Staff open a lid in the small of a waiter robot's back several times a day to reach a touch panel, with bare hands. Positions are from the floor under the robot's middle, y rearward, z up. The lid closes an oval opening 136 wide and 118 high, centred on x 0, z 998, in a shell 2.5 mm thick, and must lie flush. The shell's outer face is 3.5 mm outside a body whose half width/rear depth is 106/96 at z 940, 104/89 at 985 and 114/90 at 1040, with slightly squared ellipses as level sections. A ledge 6 mm wide runs behind the opening's edge down to z 961. It is cut away for 20 mm at the top middle, and by a bore 10.5 mm wide round each magnet, open to the rear. Below the ledge the robot's skirt lies 1 mm behind the shell. Two magnets, 6 mm in diameter and 3 thick, face rearward at x ±60, z 998, with their faces at y 70. Wet cloths and knocks are normal; 200 lids are wanted yearly.

The lid needs a curved face outside and two magnet seats inside that reach in to y 70. Formed sheet would need bosses bonded on in the right place. Sintered in PA12, face and bosses are one piece, and 200 a year need no tool. It is painted to match the shell.

The oval is 0.5 mm smaller all round, 135 x 117 mm, so it drops in without scraping the paint. The wall is the shell's own 2.5 mm, which makes it flush outside while the ledge supports it from behind. The lowest 21.5 mm hang free below the ledge; a knock there can push them in only 1 mm, onto the skirt.

Two 9.5 mm bosses at x ±60 end at y 70, each with a pocket 6.2 mm wide and 3 mm deep. A magnet glued in there meets its partner face to face.

A 20 mm round notch in the top edge, about 12 mm deep, lets a finger pull the lid off. The face has no other opening: through even a 4 mm hole at x 50, a wet cloth would press water onto the edge of the touch panel. Water can still come in by the notch, right above the panel, so the panel must be drip-proof from the front.

The part in CadQuery (millimetres):

```python
"""Back cover."""

import math
import cadquery as cq

WALL = 2.5
DRY = 1
BODICE = (DRY, DRY + WALL)  # inner and outer face over the body's pattern
BODY = (  # z, half width, depth in front, depth behind, fullness
    (-15, 272, 276, 300, 2.05), (100, 278, 282, 305, 2.05), (260, 269, 274, 293, 2.05), (380, 251, 256, 270, 2.05),
    (500, 225, 229, 239, 2.05), (600, 199, 203, 209, 2.05), (780, 146, 153, 151, 2.1), (880, 119, 119, 115, 2.15),
    (940, 106, 101, 96, 2.2), (985, 104, 95, 89, 2.3), (1040, 114, 100, 90, 2.4), (1090, 127, 110, 96, 2.5),
    (1150, 139, 117, 101, 2.6), (1190, 153, 112, 100, 2.5), (1230, 164, 99, 93, 2.4), (1265, 160, 79, 80, 2.35),
    (1286, 141, 64, 68, 2.3), (1301, 105, 53, 56, 2.15), (1311, 69, 47, 49, 2.05), (1325, 48, 43, 44, 2),
    (1345, 42, 42, 42, 2), (1368, 42, 42, 42, 2))
TORSO_SPAN = (760, 1368)
BACK_COVER_Z, BACK_COVER_W, BACK_COVER_H, BACK_COVER_GAP = 998, 136, 118, 0.5
MAGNET, MAGNET_X, MAGNET_BOSS, FINGER_NOTCH = (6, 3), 60, 9.5, 20  # two pairs hold the back cover
PANEL_Y = 70
FAR = 2000


def fair_curve(rows):
    """A batten through the rows: gives the row at 0 to 1 of its length."""
    steps = [math.dist(a[:4], b[:4]) for a, b in zip(rows, rows[1:])]
    rates = [[(v - u) / h for u, v in zip(a, b)] for a, b, h in zip(rows, rows[1:], steps)]
    slopes, run = [rates[0], *rates], [sum(steps[:k]) for k in range(len(steps) + 1)]
    for _ in range(30):
        inner = [[(k * (3 * p - s) + h * (3 * q - t)) / (2 * (h + k)) for p, q, s, t in zip(a, b, c, d)]
                 for a, b, c, d, h, k in zip(rates, rates[1:], slopes, slopes[2:], steps, steps[1:])]
        slopes = [[(3 * r - s) / 2 for r, s in zip(rates[0], slopes[1])], *inner, [(3 * r - s) / 2 for r, s in zip(rates[-1], slopes[-2])]]

    def row(share):
        along = share * run[-1]
        k = min(max(sum(r <= along for r in run), 1), len(steps)) - 1
        t, h = (along - run[k]) / steps[k], steps[k]
        return [(1 + 2 * t) * (1 - t) ** 2 * a + t * (1 - t) ** 2 * h * p + t * t * (3 - 2 * t) * b + t * t * (t - 1) * h * q
                for a, b, p, q in zip(rows[k], rows[k + 1], slopes[k], slopes[k + 1])]
    return row


BODY_CURVE = fair_curve(BODY)


def faired(curve, count, start=0.0, end=1.0):
    return [curve(start + (end - start) * k / (count - 1)) for k in range(count)]


def body_share(z):
    low, high = 0.0, 1.0
    for _ in range(40):
        middle = (low + high) / 2
        low, high = (middle, high) if BODY_CURVE(middle)[0] < z else (low, middle)
    return low


def oval(fullness, count):
    """Points round a unit oval: fullness 2 is a circle, 3 nearly a rounded square."""
    turns = [math.pi / 2 + 2 * math.pi * (k + 0.5) / count for k in range(count)]
    return [(math.cos(t) / r, math.sin(t) / r) for t in turns
            for r in [(abs(math.cos(t)) ** fullness + abs(math.sin(t)) ** fullness) ** (1 / fullness)]]


def level_rings(rows, count):
    return [[cq.Vector(half * u, (back if v > 0 else front) * v, z) for u, v in oval(fullness, count)]
            for z, half, front, back, fullness in rows]


def lofted(rings, out):
    """The solid through the rings, its skin moved outward by out."""
    wires, last = [], len(rings) - 1
    for i, ring in enumerate(rings):
        count, middle = len(ring), sum(ring, cq.Vector()) * (1 / len(ring))
        normals = [(ring[(j + 1) % count] - ring[j - 1]).cross(rings[min(i + 1, last)][j] - rings[max(i - 1, 0)][j]).normalized()
                   for j in range(count)]
        if i == 0:
            way = math.copysign(1, normals[0].dot(ring[0] - middle))
        points = [p + n * (way * out) for p, n in zip(ring, normals)]
        if i in (0, last):
            axis = (ring[0] - middle).cross(ring[count // 4] - middle).normalized() * way
            level = sum((p - middle).dot(axis) for p in points) / count
            points = [p + axis * (level - (p - middle).dot(axis)) for p in points]
        wires.append(cq.Wire.assembleEdges([cq.Edge.makeSpline(points, periodic=True, parameters=list(range(count + 1)))]))
    return cq.Solid.makeLoft(wires)


def torso_skin(out):
    rows = faired(BODY_CURVE, 44, *map(body_share, TORSO_SPAN))
    return cq.Workplane(obj=lofted(level_rings(rows, 32), out))


COVER_MAGNETS = [(s * MAGNET_X, 0) for s in (1, -1)]
panel = cq.Workplane("XZ", origin=(0, PANEL_Y, BACK_COVER_Z))

bosses = panel.pushPoints(COVER_MAGNETS).circle(MAGNET_BOSS / 2).extrude(-20)
magnets = panel.pushPoints(COVER_MAGNETS).circle((MAGNET[0] + 0.2) / 2).extrude(MAGNET[1], both=True)
finger_notch = panel.center(0, BACK_COVER_H / 2 - 3).circle(FINGER_NOTCH / 2).extrude(FAR / 2, both=True)

cover = (
    cq.Workplane("XZ", origin=(0, 0, BACK_COVER_Z))
    .ellipse(BACK_COVER_W / 2 - BACK_COVER_GAP, BACK_COVER_H / 2 - BACK_COVER_GAP)
    .extrude(-FAR / 4)
    .cut(torso_skin(BODICE[0]))
    .union(bosses)
    .intersect(torso_skin(BODICE[1]))
    .cut(magnets)
    .cut(finger_notch)
)

result = cover
```
